The robot's control cabinet stands under a welding table, and its underside should be at least 100 mm off the floor, away from grinding dust and wash water.

The cabinet weighs 55 kg and is 205 mm wide, 460 long and 615 high. It has four M6 threads in its underside, 140 mm apart across and 380 along, centred on its base. Above it, the table's ribs are 768 mm from the floor, and it is slid in under the table's edge, at 750. Measured along from the middle of those threads, a table leg stands at -262 mm and a power source at +438. The heads of the leg's top screws hang down to 737 mm from the floor and reach to -229, just over the cabinet's end.

The cabinet is narrow and must not tip easily when its door is pulled. 150 a year, please, and simple to make.

One sheet does it: 2 mm S235, cut by laser and folded into an upturned pan. It is painted, as it stands near water.

At 120 mm high it keeps the cabinet above the dust, and the cabinet's top comes to 735 mm, 33 below the ribs, 15 below the table's edge and 2 below the leg's screw heads, so it can't be any higher. The pan is 222 mm wide, so its walls stand just outside the cabinet's sides. The weight goes nearly straight down into them and hardly bends the top. With the centre of gravity some 430 mm up, it takes about 14° of lean to tip it sideways. Standing loose, a pull does that too easily, though: 55 kg on a lever of 111 mm gives 60 N m, so some 85 N near the top of the door, 700 mm up, would start to tip it. So the long wall away from the door has two 9 mm holes, 30 mm above the floor and 300 apart, for steel angles, 50 x 50 x 5 mm, that are bolted to the floor. They hold the plinth 222 mm behind the edge on which it would tip: a pull of 300 N, or 210 N m, leaves 150 N m for them, some 340 N each, which their M8 screws bear easily. The angles are screwed on before the plinth is stood up, as its inside can't be reached afterwards. Their feet point away from the door, and are bolted down from under the table once the cabinet is in place.

Its length is 550 mm, set 30 mm off the cabinet's middle, which fits between leg and power source. Four 6.6 mm holes take M6 screws from below, put in before it is stood up. The corners stay open, so no welding is needed.

CAD program (CadQuery, mm):

```python
"""Plinth. The origin is the middle of the pan's top; the middle of the cabinet's threads is at y = -30. The power source lies toward +Y, the cabinet's door toward +X."""

import cadquery as cq

CLEAR = {2.5: 2.9, 3: 3.4, 4: 4.5, 5: 5.5, 6: 6.6, 8: 9, 10: 11, 12: 13.5}
PLINTH = (222, 550, 120)
PLINTH_T = 2
CABINET_SCREWS = [(x, y) for x in (-70, 70) for y in (-220, 160)]
ANGLE_SCREWS = [(y, 30 - PLINTH[2]) for y in (-150, 150)]  # in the wall away from the door, for angles that are bolted to the floor


def folded(long, wide, height, t, plane):
    """A sheet with both ends bent down, with an inner radius of t."""
    return (
        cq.Workplane(plane)
        .moveTo(-long / 2, -height)
        .vLineTo(-2 * t)
        .tangentArcPoint((2 * t, 2 * t))
        .hLineTo(long / 2 - 2 * t)
        .tangentArcPoint((2 * t, -2 * t))
        .vLineTo(-height)
        .hLine(-t)
        .vLineTo(-2 * t)
        .tangentArcPoint((-t, t))
        .hLineTo(-long / 2 + 2 * t)
        .tangentArcPoint((-t, -t))
        .vLineTo(-height)
        .close()
        .extrude(wide / 2, both=True)
    )


def fold_pan(size, t):
    """A pan upside down, with its top at z = 0."""
    length, width, height = size
    return folded(length, width - 4 * t, height, t, "XZ").union(
        folded(width, length - 4 * t, height, t, "YZ")
    )


def make_plinth():
    return (
        fold_pan(PLINTH, PLINTH_T)
        .copyWorkplane(cq.Workplane("XY"))
        .pushPoints(CABINET_SCREWS)
        .hole(CLEAR[6], PLINTH_T)
        .copyWorkplane(cq.Workplane("YZ", origin=(-PLINTH[0] / 2, 0, 0)))
        .pushPoints(ANGLE_SCREWS)
        .circle(CLEAR[8] / 2)
        .cutBlind(PLINTH_T)
    )


result = make_plinth()
```
